Please design the lens that closes the long light opening in a skimmer's port bilge and spreads the light of a blue lamp strip bonded to its back.

Datum: x to port, y aft, z up from the keel. The opening's centreline is an arc through y, z = (−120, 24), (20, 18.5), (163, 17.5). It is 10.3 mm high at x = 200, has round ends and widens outward by 1° a side. The hull wall is 3 mm thick and follows the issued hull lines. It slopes strongly here, so the lower sill is a thin edge. The lamp strip is 7 mm high and lies against the inside, its middle 1.5 mm above the opening's centreline.

The lens is glued in, lies under water all season and may brush a pool wall. We need 20,000 a year.

Light, knocks and constant water point to a tough plastic that lets light through: blue-tinted polycarbonate, injection moulded. It must be a light-diffusing grade, for the lens's two faces run parallel and would not spread the strip's light if it were clear.

At 10 mm high the lens leaves 0.15 mm above and below for adhesive. Its sides have the opening's 1° taper, so it goes in from outside. It follows the hull's curve, stands 0.5 mm proud and ends flush with the inside of the 3 mm wall, where the lamp strip can lie flat against it.

On such a slope, a lens cut only by those two surfaces would end in a feather edge at its back. I cut the back off upright, 4.5 mm inboard of the line where the hull's outer skin meets the lens's lower side.

The aft tip has a flat that takes 0.6 mm off its round end. The gate sits there, and its scar stays clear of the hull.

Lengthwise, the lens needs more room. Lens and opening are about 293 mm long, and shrinkage that strays by 0.1% moves each by 0.3 mm; together that is 0.6 mm, and 0.15 mm at each end would leave only 0.3 mm. So each end is drawn in by 0.3 mm more, and the gate's flat with it, which makes 0.9 mm of room at the two ends. When a short lens meets a long opening, the adhesive has 0.75 mm to fill at each end, and 0.6 mm more at the gate's flat.

CAD program (CadQuery, mm):

```python
"""Side lens port."""

import math
import cadquery as cq

STBD = cq.Vector(-1, 0, 0)
WALL = 3
LEVELS = [(k / 17) ** 1.4 for k in range(18)]  # where the skins are lofted, closer at the keel
STATIONS = (0.002, 0.04, 0.13, 0.27, 0.5, 0.72, 0.9, 0.965, 0.998)
HULL_LINES = (
    (8, 0.041, -138, 190, (1, 2, 2, 2, 2, 2, 2, 2, 1), (1, 2, 2, 2, 2, 2, 2, 2, 1)),
    (10, 0.041, -164, 204, (4, 8, 12, 17, 22, 24, 19, 12, 4), (4, 8, 11, 14, 15, 15, 14, 10, 4)),
    (16, 0.034, -195, 224, (6, 12, 20, 30, 40, 42, 33, 21, 7), (6, 14, 22, 27, 29, 29, 24, 16, 6)),
    (40, 0.005, -210, 250, (8, 13, 24, 37, 48, 48, 36, 25, 10), (9, 19, 29, 35, 37, 36, 28, 17, 7)),
    (66, 0, -209, 264, (8, 13, 23, 38, 48, 47, 35, 26, 12), (9, 19, 29, 35, 37, 36, 28, 17, 7)),
    (90, 0.02, -209, 252, (8, 13, 18, 30, 40, 38, 29, 24, 12), (9, 21, 26, 31, 35, 35, 30, 18, 8)),
    (110, 0.045, -210, 224, (8, 14, 15, 23, 33, 30, 21, 16, 9), (11, 24, 22, 21, 27, 31, 32, 23, 10)),
    (129, 0.055, -211, 204, (8, 15, 14, 21, 28, 24, 15, 11, 7), (14, 28, 15, 12, 21, 27, 33, 25, 11)),
)
KEEL_X, KEEL_BOW_IN, KEEL_STERN_OUT = 173, 23, 9
LIGHT_ARC, LIGHT_H = ((-120, 24), (20, 18.5), (163, 17.5)), 10  # side light, in y and z
LENS_SHORT = 0.3  # each end of the lens stands back so much more, for shrinkage that strays
LENS_GATE_Y = LIGHT_ARC[-1][0] - LENS_SHORT + LIGHT_H / 2 - 0.6  # a flat on the lens's aft tip keeps the gate's scar off the hull


def tan(degrees):
    return math.tan(math.radians(degrees))


def steps(count):
    return [k / count for k in range(count + 1)]


def meets(solid, start, way):
    """Where a line from start first meets a solid."""
    inside = cq.Edge.makeLine(start, start + way * 100).intersect(solid)
    return min((v.Center() for v in inside.Vertices()), key=lambda p: (p - start).Length)


def fair(points, t):
    """The point at t, 0 to 1, of the fair curve that these points pull (a cubic B-spline)."""
    spans = len(points) - 3
    knots, k = [0, 0, 0, *range(spans + 1), spans, spans, spans], min(int(t * spans), spans - 1)
    near = list(points[k:k + 4])
    for r in (1, 2, 3):
        for j in range(3, r - 1, -1):
            share = (t * spans - knots[j + k]) / (knots[j + k + 4 - r] - knots[j + k])
            near[j] = tuple(a + (b - a) * share for a, b in zip(near[j - 1], near[j]))
    return near[3]


def inward(surface, u, v, inset):
    """The point that lies inset under a surface whose u runs anticlockwise, seen from above, and whose v rises."""
    if not inset:
        return surface(u, v)
    along = surface(min(u + 0.002, 1), v) - surface(max(u - 0.002, 0), v)
    up = surface(u, min(v + 0.002, 1)) - surface(u, max(v - 0.002, 0))
    return surface(u, v) - along.cross(up).normalized() * inset


def curve(points):
    return cq.Edge.makeSpline(points, parameters=list(range(len(points))))


def seam_x(y, z):
    """Where the two shells of the port hull meet: along the keel, and leaning inboard up the stem."""
    keel = KEEL_X - KEEL_BOW_IN * max((20 - y) / 230, 0) ** 3 + KEEL_STERN_OUT * max((y - 150) / 110, 0) ** 2
    return keel + (151 + 0.085 * y - keel) * max((z - 55) / 80, 0) ** 2


def hull_surface(half):
    """The outer (1) or inner (-1) skin of the port hull."""
    net = []
    for z, fall, bow, stern, outboard, inboard in HULL_LINES:
        breadths = zip((0, *STATIONS, 1), (0, *(outboard if half > 0 else inboard), 0))
        level = []
        for t, b in breadths:
            y = bow + (stern - bow) * t
            level.append((b, y, z - fall * y))
        net.append(level)

    def surface(u, v):
        b, y, z = fair([fair(level, u) for level in net], v)
        return cq.Vector(seam_x(y, z) + half * b, y, z)
    return surface


def flattened(points, v, inset, rise=0):
    """The lowest and the highest level stay plane; rise is the draft of the keel's flat."""
    if v not in (0, 1):
        return points
    z, fall = HULL_LINES[-int(v)][:2]
    return [cq.Vector(p.x, p.y, z - fall * p.y + (0.2 * inset if v else inset + rise * (p.x - KEEL_X))) for p in points]


def waterline(half, v, inset):
    """Points of one level of a hull's half, inset under the skin."""
    surface = hull_surface(half)
    return flattened([inward(surface, u, v, half * inset * (v > 0)) for u in steps(24)], v, inset)


def hull_skin(half, inset=0):
    """Half of the port hull as one solid, inset under the skin. It runs on past the seam and above the hull's upper edge."""
    sections = []
    for v in LEVELS:
        points = waterline(half, v, inset)
        chord = [points[-1] + (points[0] - points[-1]) * t for t in steps(10)]
        back = [cq.Vector(seam_x(p.y, p.z) - half * (4 + inset / 2), p.y, p.z) for p in chord]
        sides = ([back[-1], *points[1:-1], back[0]], back)
        sections.append(cq.Wire.assembleEdges([curve(flattened(side, v, inset, half * tan(0.8))) for side in sides]))
    return cq.Solid.makeLoft(sections)


def hull_layer(shape, outer, inner):
    """What a shape holds of the outer skin between two depths."""
    return shape.intersect(cq.Workplane(obj=hull_skin(1, outer))).cut(cq.Workplane(obj=hull_skin(1, inner)))


def light_band(high, draft=1, short=0):
    """The side light's shape through the hull; short draws in each end."""
    start, middle, end = [(y - k * short, z) for k, (y, z) in enumerate(LIGHT_ARC, -1)]
    return (
        cq.Workplane("YZ", origin=(225, 0, 0))
        .moveTo(*start)
        .threePointArc(middle, end)
        .offset2D((high + 50 * tan(draft)) / 2)
        .extrude(-54, taper=draft)
    )


def make_side_lens_port():
    arc = cq.Edge.makeThreePointArc(
        *[cq.Vector(240, y + k * LIGHT_H / 2 * 2, z - LIGHT_H / 2) for k, (y, z) in enumerate(LIGHT_ARC, -1)]
    )
    skin = hull_skin(1)
    sill = [meets(skin, arc.positionAt(t), STBD) for t in steps(8)]
    body = (  # its back stops short of a feather edge
        cq.Workplane("XY")
        .spline([(p.x - 4.5, p.y) for p in sill])
        .lineTo(240, sill[-1].y)
        .lineTo(240, sill[0].y)
        .close()
        .extrude(40)
    )
    gate = cq.Workplane("XY", origin=(200, LENS_GATE_Y, 0)).box(200, 50, 200, centered=(True, False, True))
    return body.intersect(hull_layer(light_band(LIGHT_H, short=LENS_SHORT), -0.5, WALL)).cut(gate)


result = make_side_lens_port()
```
